The deck carries the grinder's handling stations round a robot. From the robot's axis, x right and y rear in mm: the robot's links turn through the deck's plane within radius 214. The deck lies on 40 wide bars at y −415 and 500, with M6 screws at x ±350.

- Cassette stages (±205, −355), turned 30° to the robot: M6 at ±70, sensor between.
- Servos (263, 269) and (−430, 160): body 56, four M4 on 70.
- Spinner (−263, 269): motor 60 square, three M5 on 180, drain 110 behind, guard rod 10 at 170 left, with two M5 on 31 for its cylinder underneath.
- Brush (−20, 451): motor 42, M5 on 104, drain 48 out at 225°, water fitting M6 140 right.
- Camera post M8 (410, 180); switch leads (±466, 90); cable tie mount M6 underneath (370, 285).

Room: 970 wide, y −445 to 575. A full cassette weighs 0.75 + 25 x 0.053 = 2.1 kg. Water may splash. 120 a year.

All stations have to keep their places relative to one robot, so I put them on one plate: 6061-T6, 966 x 969 x 15 mm, routed on a vacuum table and anodised against splashes.

The well for the robot is 450 mm across, which clears its links by 11 mm. It leaves 516 mm of plate beside it. Even if the deck were that narrow all along, two full cassettes, 41 N, would bend it by 41 x 915³ / (48 x 69 000 x 145 000) = 0.07 mm. Changing a cassette therefore hardly moves the slots.

The two servos sit in bores of 56.05 mm, and their M4 threads run through the full 15 mm. The spinner's motor drops through a 96 mm hole, since its square is 82 mm over the corners.

The brush cup gets three screws of a square pattern; the fourth would land on the rear bar. The M6 heads over the bars are sunk 7 mm, so they lie below the surface.

The model, in build123d:

```python
"""Deck. Its top is z = 0. Here y starts at the machine's front, so the robot's axis stands at y = 570."""

import math
from build123d import *

SLIP = 0.05  # play of a pilot
CLEAR = {3: 3.4, 4: 4.5, 5: 5.5, 6: 6.6, 8: 9, 10: 11, 12: 13.5, 16: 17.5}  # clearance holes
SPOT = {3: 6.5, 4: 8, 5: 10, 6: 11, 8: 15, 10: 18, 12: 20}  # counterbores
COARSE = {3: 0.5, 4: 0.7, 5: 0.8, 6: 1, 8: 1.25, 10: 1.5, 12: 1.75, 16: 2, 20: 2.5}
DRILL_POINT = 118
G18 = 9.73  # pipe threads, ISO 228
G14 = 13.16
G12 = 20.96
PIPE = {G18: 0.907, G14: 1.337, G12: 1.814}
WIDTH = 1100
SIDE = WIDTH / 2
POST_D = 85
COVER_T = 25
TUBE = 40
FRAME_X = SIDE - COVER_T - TUBE / 2
INNER = FRAME_X - TUBE / 2
FRONT_Y = POST_D + TUBE / 2
DECK_BAR_Y = (FRONT_Y + TUBE + 10, 1070)
BAR_HOLES = (-350, 0, 350)  # upright M6 holes of a cross bar
TABLE_Y = 1560
CHUCK_R = 200
DECK_Z = (845, 860)
DECK_Y = (126, 1095)
WELL_R = 225
ARM_PIVOT = (350, 1210)
ARM_SWING = 100
BRUSH_SWING = 53
ARM_L = math.hypot(ARM_PIVOT[0], TABLE_Y - CHUCK_R - ARM_PIVOT[1])
ARM_AT_CHUCK = math.degrees(math.atan2(TABLE_Y - CHUCK_R - ARM_PIVOT[1], -ARM_PIVOT[0]))
ACTUATORS = {14: dict(square=75, body=70, length=53, pcd=88, out=52, out_pcd=40, bore=13.5, mouth=2, screw=5),
             11: dict(square=60, body=56, length=43, pcd=70, out=42, out_pcd=32, bore=8, mouth=0.5, screw=4)}
ROBOT_Y = 570
CASSETTE_R = 410
CASSETTE_TURN = 30
STAGE_SCREWS = ((-70, 70), 0)
DECK_SINK = 7
DECK_HOLES = {"spin motor": 96, "brush motor": 50, "guard rod": 12, "bowl drain": 36, "cup drain": 28, "sensor": 28, "leads": 16}
BOWL_PCD = 180
GUARD_ROD = -170
BRUSH_PCD = 104
BRUSH_DRAIN = 225
BOWL_DRAIN = 110
BRUSH_DRAIN_R = 48
GUARD_PCD = 31
BRUSH_JET_X = 140
RINSE_AT = (-430, 730)
CAMERA_POST = (410, 750)
DECK_TIE = (370, 855)
DECK_WAY = (466, 660)
ADD, CUT = Mode.ADD, Mode.SUBTRACT
DOWN = (0, 0, -1)
ON_BASE = (Align.CENTER, Align.CENTER, Align.MIN)


def span(size, middle=0):
    return (middle - size / 2, middle + size / 2)


def length(limits):
    return abs(limits[1] - limits[0])


def polar(radius, angle, centre=(0, 0)):
    return (centre[0] + radius * math.cos(math.radians(angle)), centre[1] + radius * math.sin(math.radians(angle)))


def circle(pcd, count, z, start=0, centre=(0, 0)):
    """Points on a bolt circle."""
    return [(*polar(pcd / 2, start + 360 * k / count, centre), z) for k in range(count)]


def grid(xs, ys, zs):
    """Every point of the given rows; a single number is one row."""
    xs, ys, zs = (v if isinstance(v, (tuple, list)) else (v,) for v in (xs, ys, zs))
    return [(x, y, z) for x in xs for y in ys for z in zs]


def facing(at, way):
    return Location(Plane(origin=at, z_dir=way))


def slab(corners, limits, r=0, plane=Plane.XY, mode=ADD):
    """An outline with corners of radius r, extruded between two levels of a plane."""
    with BuildSketch(plane.offset(min(limits))) as outline:
        Polygon(*corners, align=None)
        if r:
            fillet(outline.vertices(), r)
    extrude(outline.sketch, length(limits), dir=plane.z_dir, mode=mode)


def plate(xs, ys, limits, r, plane=Plane.XY, mode=ADD):
    slab(box_corners(xs, ys), limits, r, plane, mode)


def disc(d, zs, mode=ADD, at=((0, 0),)):
    with Locations(*[(p[0], p[1], min(zs)) for p in at]):
        Cylinder(d / 2, length(zs), align=ON_BASE, mode=mode)


def drill(d, depth, places, along=DOWN, mode=CUT):
    with Locations(*[facing(p, along) for p in places]):
        Cylinder(d / 2, depth, align=ON_BASE, mode=mode)


def point_length(d):
    return d / 2 / math.tan(math.radians(DRILL_POINT / 2))


def core_size(size, pitch=None):
    core = size - (pitch or COARSE.get(size) or PIPE[size])
    return round(core, 1) if core < 13 else math.floor(4 * core) / 4


def tap_drill_depth(size, depth, pitch=None):
    return depth + 3 * (pitch or COARSE[size])


def blind(d, depth, places, along=DOWN):
    """A drilled hole that ends in the drill's point."""
    with BuildPart(mode=Mode.PRIVATE) as tool:
        turned((0, 0), (d, 0), (d, depth), (0, depth + point_length(d)))
    with Locations(*[facing(p, along) for p in places]):
        add(tool.part, mode=CUT)


def tap(size, depth, places, along=DOWN, pitch=None):
    """A blind thread, drilled three pitches deeper."""
    blind(core_size(size, pitch), tap_drill_depth(size, depth, pitch), places, along)
    drill(size, depth, places, along)


def counterbore(size, sink, depth, places, along=DOWN):
    drill(CLEAR[size], depth, places, along)
    drill(SPOT[size], sink, places, along)


def turned(*profile, mode=ADD):
    """A closed profile of (diameter, z), revolved about z."""
    with BuildSketch(Plane.XZ) as section:
        Polygon(*[(d / 2, z) for d, z in profile], align=None)
    revolve(section.sketch, Axis.Z, mode=mode)


def box_corners(us, vs):
    return [(us[0], vs[0]), (us[1], vs[0]), (us[1], vs[1]), (us[0], vs[1])]


CENTRING_AT = polar(ARM_L, ARM_AT_CHUCK + ARM_SWING, ARM_PIVOT)
SPINNER_AT = (-CENTRING_AT[0], CENTRING_AT[1])
BRUSH_AT = polar(ARM_L, 180 - ARM_AT_CHUCK - BRUSH_SWING, (-ARM_PIVOT[0], ARM_PIVOT[1]))


def flange_holes(size, z, centre=(0, 0)):
    return circle(ACTUATORS[size]["pcd"], 4, z, 45, centre)


def actuator_seat(size, z, centre=(0, 0), wall=None):
    """In a wall of that thickness the threads run through."""
    a = ACTUATORS[size]
    disc(a["body"] + SLIP, (z - a["length"] - 1, z), CUT, [centre])
    (drill if wall else tap)(a["screw"], wall or 13, flange_holes(size, z, centre))


def cassette_place(s):
    """A cassette's axis on the deck; its +y looks at the robot."""
    return Pos(*polar(CASSETTE_R, s * CASSETTE_TURN - 90, (0, ROBOT_Y))) * Rot(Z=s * CASSETTE_TURN)


def brush_screws(z, centre=(0, 0)):
    """Three of four: the deck's bar lies under the last."""
    return circle(BRUSH_PCD, 4, z, 180, centre)[:3]


t, rod = length(DECK_Z), (SPINNER_AT[0] + GUARD_ROD, SPINNER_AT[1])
with BuildPart() as part:
    plate(span(2 * INNER - 4), DECK_Y, (-t, 0), 6)
    disc(2 * WELL_R, (-t, 0), CUT, [(0, ROBOT_Y)])
    disc(CLEAR[8], (-t, 0), CUT, [CAMERA_POST])
    for passes, places in {"spin motor": [SPINNER_AT], "brush motor": [BRUSH_AT], "guard rod": [rod],
                           "bowl drain": [polar(BOWL_DRAIN, 90, SPINNER_AT)], "cup drain": [polar(BRUSH_DRAIN_R, BRUSH_DRAIN, BRUSH_AT)],
                           "sensor": [tuple(cassette_place(s).position) for s in (1, -1)], "leads": grid(span(2 * DECK_WAY[0]), DECK_WAY[1], 0)}.items():
        disc(DECK_HOLES[passes], (-t, 0), CUT, places)
    for at in (CENTRING_AT, RINSE_AT):
        actuator_seat(11, 0, at, t)
    counterbore(6, DECK_SINK, t, grid(BAR_HOLES[::2], DECK_BAR_Y, 0))
    drill(CLEAR[5], t, circle(BOWL_PCD, 3, 0, 0, SPINNER_AT) + brush_screws(0, BRUSH_AT))
    counterbore(5, 6, t, circle(GUARD_PCD, 2, 0, 45, rod))
    drill(6, t, [(cassette_place(s) * Pos(p)).position for s in (1, -1) for p in grid(*STAGE_SCREWS, 0)] + [(BRUSH_AT[0] + BRUSH_JET_X, BRUSH_AT[1], 0), (*DECK_TIE, 0)])

result = part.part
```
